A prosthetic knee's shaft is pressed into two cheeks of a cast aluminium frame. One of these parts closes each end and keeps the cheeks from spreading.

- Each cheek has a milled round seat, 34 mm across, 30 mm from the knee's middle.
- The shaft is 14 mm in diameter, stepped down to 13 mm in one of the cheeks, and ends 0.05 mm below the seat. It has an M6 thread in its end.
- An M6 countersunk screw, head 13.4 mm across, draws the part down with about 5 kN. The force must reach the cheek, not the shaft.
- Trousers slide over it, so no edges or proud screw heads.
- Rain and sweat; visible.
- 400 a year, two per knee.

The cap must bridge the shaft's end and press on the casting round it. A disc 33 mm across sits on the 34 mm seat and spreads the screw's 5 kN over the ring outside the 14 mm bore. That is 5,000 / 701 = 7 MPa, gentle on cast aluminium. Because the shaft stops just short, a flat underside is enough to nip the cheek.

It is 4.5 mm thick in the middle, so the countersink holds the whole screw head and leaves 1.1 mm of straight hole below. Outward it slopes down to a 2 mm rim, with both corners rounded for the sake of clothing.

Every surface is round about one axis, so it is turned from 7075 bar and countersunk, then anodised for colour and against sweat.

The part in build123d (millimetres):

```python
"""Axle cap. z = 0 is its underside, which lies on the cheek's seat, 30 mm from the knee's middle; z points outward."""

import math
from build123d import *

AXLE_CAP = [(3.3, 0), (16.5, 0), (16.5, 2, 1), (11, 4.5, 6), (6.72, 4.5), (3.3, 1.08)]


def sin(angle):
    return math.sin(math.radians(angle))


def tan(angle):
    return math.tan(math.radians(angle))


def outline(corners):
    """A face through corners (u, v) or (u, v, radius); a fourth number is the radius of an anticlockwise arc that leads there."""
    points, runs = [Vector(*c[:2]) for c in corners], []
    for k, (corner, p) in enumerate(zip(corners, points)):
        radius = corner[2] if len(corner) > 2 else 0
        back, on = (points[k - 1] - p).normalized(), (points[(k + 1) % len(points)] - p).normalized()
        half = back.get_angle(on) / 2
        runs.append([p + back * (radius / tan(half)), p + (back + on).normalized() * (radius / sin(half) - radius), p + on * (radius / tan(half))] if radius else [p])
    edges = []
    for run, following, corner in zip(runs, runs[1:] + runs[:1], corners[1:] + corners[:1]):
        chord = following[0] - run[-1]
        if len(run) == 3:
            edges.append(Edge.make_three_point_arc(*run))
        if len(corner) == 4:
            rise = corner[3] - math.sqrt(corner[3] ** 2 - chord.length ** 2 / 4)
            edges.append(Edge.make_three_point_arc(run[-1], run[-1] + chord / 2 + Vector(chord.Y, -chord.X).normalized() * rise, following[0]))
        elif chord.length > 1e-6:
            edges.append(Edge.make_line(run[-1], following[0]))
    return Face(Wire(edges))


def turned(profile, at=Location(), mode=Mode.ADD):
    """Revolves a profile about the z of a place."""
    revolve(at * (Plane.XZ * outline(profile)), Axis(at), mode=mode)


profile = AXLE_CAP

with BuildPart() as piece:
    turned(profile)

result = piece.part
```
